Please design the arm that moves a toy car's steering link and gives way in a crash. All heights are from the servo's underside.

The link takes an upright 1.5 mm pin, 4.25 mm from the axis, and bears on it at 30.7. It pushes with 2.5 N in use; in a jam at full lock, with up to 13.3 N.

The arm rides on a cam 6 mm across. Its ridge runs across the arm's direction, with 30° flanks that would meet at 25.9, rounded 0.6. From its middle rises a 2.8 mm post, straight from 23.8 to 27.2, in a 4.6 mm well whose floor is at 23.8. A spring, 3.9 outside and 3.4 long as fitted, pushes the arm down from a screw flange at 29.85. The arm must be able to lift 0.75 before it meets that flange.

Greased, indoors; 200,000 a year.

Acetal slides well on a greased cam and is stiff enough for the pin, so arm, cam and pin are one moulding. The groove has the ridge's flanks with a tighter rounding of 0.3 mm, so the crest stays clear and the arm settles in one place.

A short bore would let the arm tip under a push so far above it. A 4.4 mm sleeve therefore reaches into the well, down to 23.95, and guides the arm over 2.5 mm with 0.06 mm of play. The spring sits above it in a 4.1 mm pocket at 26.45. The top face is at 29.1, which leaves the 0.75 mm of lift.

The pin's size is fixed by the link. In the worst jam, if the link rides up with the lifted arm, its root sees 13.3 × 1.6 / 0.331 = 64 MPa, practically acetal's yield. A blend toward the body eases that corner, but a jam at full lock needs a test. The arm's underside slopes, so it is deepest at the body.

CAD program (build123d, mm):

```python
"""Upper cam."""

import math
from build123d import *

UP = (Align.CENTER, Align.CENTER, Align.MIN)
DOWN = (Align.CENTER, Align.CENTER, Align.MAX)
DRAFT = 0.6
LEAD_IN, LEAD_ANGLE = 0.3, 30  # length and slope of the chamfers that lead one piece into another
GAP = 0.15
EDGE_BREAK = 0.1
EDGE_R = 0.15
SAVER_D = 6
SAVER_RIDGE = 25.9
SAVER_TOP = 29.1
CAM_ANGLE, RIDGE_R = 30, 0.6
ARM_L, ARM_W, ARM_ROOT_Z, ARM_SLOPE, ARM_BLEND = 4.25, 1.55, 25.4, 42, 0.3
STEER_PIN_D, STEER_PIN_TOP, STEER_TIP_H, STEER_TIP_ANGLE = 1.5, 32.3, 0.55, 25
POST_D = 2.8
POST_PLAY = 0.06
SLEEVE_D, WELL_FLOOR = 4.4, 23.8  # the upper cam's sleeve reaches into a well round the post, and guides it over 2.5
SLEEVE_END = WELL_FLOOR + GAP
SPRING_POCKET = 4.1
SPRING_SEAT = 26.45


def lean(height, angle=DRAFT):
    """What a drafted face moves in over that height."""
    return abs(height) * math.tan(math.radians(angle))


def cam_section(radius):
    """What lies under the V, seen along its ridge."""
    eaves = SAVER_RIDGE - SAVER_D * math.tan(math.radians(CAM_ANGLE))
    with BuildSketch(Plane.XZ) as section:
        Polygon((-SAVER_D, 0), (SAVER_D, 0), (SAVER_D, eaves), (0, SAVER_RIDGE), (-SAVER_D, eaves), align=None)
        fillet(section.vertices().sort_by(Axis.Y)[-1], radius)
    return section.sketch


def cored_hole(x, y, mouth, end, diameter, drafted=False, lead_in=LEAD_IN, angle=LEAD_ANGLE):
    """The room of a core pin that enters at height mouth, with a lead-in there; the diameter holds at its end."""
    way, radius = math.copysign(1, end - mouth), diameter / 2
    wide = radius + (lean(end - mouth) if drafted else 0)
    with BuildPart(mode=Mode.PRIVATE) as pin:
        with BuildSketch(Plane((x, y, 0), x_dir=(1, 0, 0), z_dir=(0, -1, 0))):
            Polygon((0, mouth), (wide + lean(lead_in, angle), mouth), (wide, mouth + way * lead_in), (radius, end), (0, end), align=None)
        revolve(axis=Axis((x, y, 0), (0, 0, 1)))
    return pin.part


groove = cam_section(RIDGE_R / 2)
pocket = cored_hole(0, 0, SAVER_TOP, SPRING_SEAT, SPRING_POCKET, drafted=True)
bore = cored_hole(0, 0, SLEEVE_END, SPRING_SEAT, POST_D + POST_PLAY, lead_in=EDGE_BREAK)
with BuildPart() as cam:
    with BuildSketch(Plane.XY.offset(SAVER_TOP)) as plan:  # the arm, whose blends sink into the body
        Circle((SAVER_D - EDGE_BREAK) / 2)
        SlotCenterPoint((ARM_L / 2, 0), (ARM_L, 0), ARM_W)
        fillet([corner for corner in plan.vertices() if corner.X < SAVER_D / 2 and abs(corner.Y) > GAP], ARM_BLEND)
    extrude(amount=SAVER_TOP - SLEEVE_END, dir=(0, 0, -1), taper=DRAFT)
    split(bisect_by=Plane((SAVER_D / 2, 0, ARM_ROOT_Z), z_dir=Vector(0, 0, 1).rotate(Axis.Y, -ARM_SLOPE)))
    with Locations((0, 0, SAVER_TOP)):
        Cone(SAVER_D / 2 - lean(SAVER_TOP - SLEEVE_END), SAVER_D / 2, SAVER_TOP - SLEEVE_END, align=DOWN)
    extrude(groove, amount=SAVER_D, both=True, mode=Mode.SUBTRACT)
    with Locations((0, 0, SLEEVE_END)):  # sleeve that keeps the arm upright on the post
        Cone(SLEEVE_D / 2 - lean(SPRING_SEAT - SLEEVE_END), SLEEVE_D / 2, SPRING_SEAT - SLEEVE_END, align=UP)
    with BuildSketch(Plane.XY.offset(SAVER_TOP)):  # the pin that runs in the car's steering link
        with Locations((ARM_L, 0)):
            Circle(STEER_PIN_D / 2)
    extrude(amount=STEER_PIN_TOP - STEER_TIP_H - SAVER_TOP, taper=DRAFT)
    extrude(cam.faces().sort_by(Axis.Z)[-1], amount=STEER_TIP_H, taper=STEER_TIP_ANGLE)
    fillet(cam.edges().group_by(Axis.Z)[-1], EDGE_R)
    with BuildPart():  # the pin's root is blended into the arm, toward the body
        with Locations((ARM_L, 0, SAVER_TOP)):
            Cone(STEER_PIN_D / 2 + ARM_BLEND, STEER_PIN_D / 2 - EDGE_BREAK, ARM_BLEND + EDGE_BREAK, align=UP)
            Box(STEER_PIN_D, STEER_PIN_D - EDGE_BREAK, ARM_BLEND + EDGE_BREAK, align=(Align.MAX, Align.CENTER, Align.MIN), mode=Mode.INTERSECT)
    add([pocket, bore], mode=Mode.SUBTRACT)  # for the spring and the post

result = cam.part
```
